We need the bearing surface for a swinging cradle in a hydraulic pump. The cradle's ground iron journal has a radius of 40 mm and is about 17 mm wide. The iron housing offers a seat of 43.8 mm radius, about 15 mm wide in a clearance of 18 mm, round the same axis.

Take angles from the seat's deepest point. The seat runs from -24° to +36°, and the clearance from -39° to +41°. At mid-width the journal covers -37° to +37° at zero flow and swings by 17.5° to the plus side at full flow. Under the deepest point there are 37 mm of metal to fix into.

The load is up to 25 kN towards the seat, with small, frequent swings, in mineral oil at 80 °C. The cradle must move without sticking, and the part must not creep round in its seat. There are two in each pump, so 6,000 a year.

The gap between journal and seat is 3.8 mm, so this is a thin curved strip. S235 is laser-cut, rolled and ground to radius, then lined with PTFE. The steel's bore is 40.03 mm in radius, which leaves 0.03 mm for the lining.

It is 17 mm wide and spans 62 degrees, from -23° to +39°. Its edges overhang the seat by up to about 2 mm, which the steel back bears. Its middle lies 8 degrees to the plus side, close to the middle of the journal's swing, so the journal covers nearly all of it at both ends. 25 kN on about 40 x 17 mm is 37 MPa.

The lining drags less on the journal than the bare steel back grips in the seat, so load alone does not turn the shell. One countersunk M3 screw at the deepest point holds it when unloaded. The countersink is 8.3 mm wide, which sets the 6.7 mm head 0.8 mm below the running face.

The part in FreeCAD (millimetres):

```python
"""Shell, round the journal's axis. Angles start at its minus end, so the seat's deepest point is at 23 degrees."""

import FreeCAD as App
import Part
from FreeCAD import Vector

JOURNAL_R = 40
SHELL_T = 3.8
SHELL_W = 17
SHELL_ANGLE = 62
SHELL_MIDDLE = 8
SHELL_SUNK = 0.8
LINING = 0.03

SHELL_HEAD_D = 6.72  # ISO 10642, M3
SHELL_SINK_D = SHELL_HEAD_D + 2 * SHELL_SUNK

X = Vector(1, 0, 0)
Z = Vector(0, 0, 1)

r_in = JOURNAL_R + LINING
r_out = JOURNAL_R + SHELL_T
profile = Part.Face(Part.makePolygon([
    Vector(r_in, 0, -SHELL_W / 2),
    Vector(r_out, 0, -SHELL_W / 2),
    Vector(r_out, 0, SHELL_W / 2),
    Vector(r_in, 0, SHELL_W / 2),
    Vector(r_in, 0, -SHELL_W / 2),
]))
shell = profile.revolve(Vector(0, 0, 0), Z, SHELL_ANGLE)

# 90 degree countersink, open towards the journal
seat = Vector(JOURNAL_R, 0, 0)
depth = SHELL_T + 1
hole = Part.makeCylinder(1.7, depth, seat, X)
sink = Part.makeCone(SHELL_SINK_D / 2, 0, SHELL_SINK_D / 2, seat, X)
mouth = Part.makeCylinder(SHELL_SINK_D / 2, depth, seat, -X)
screw = hole.multiFuse([sink, mouth])
screw.rotate(Vector(0, 0, 0), Z, SHELL_ANGLE / 2 - SHELL_MIDDLE)

result = shell.cut(screw)
Part.show(result)
```
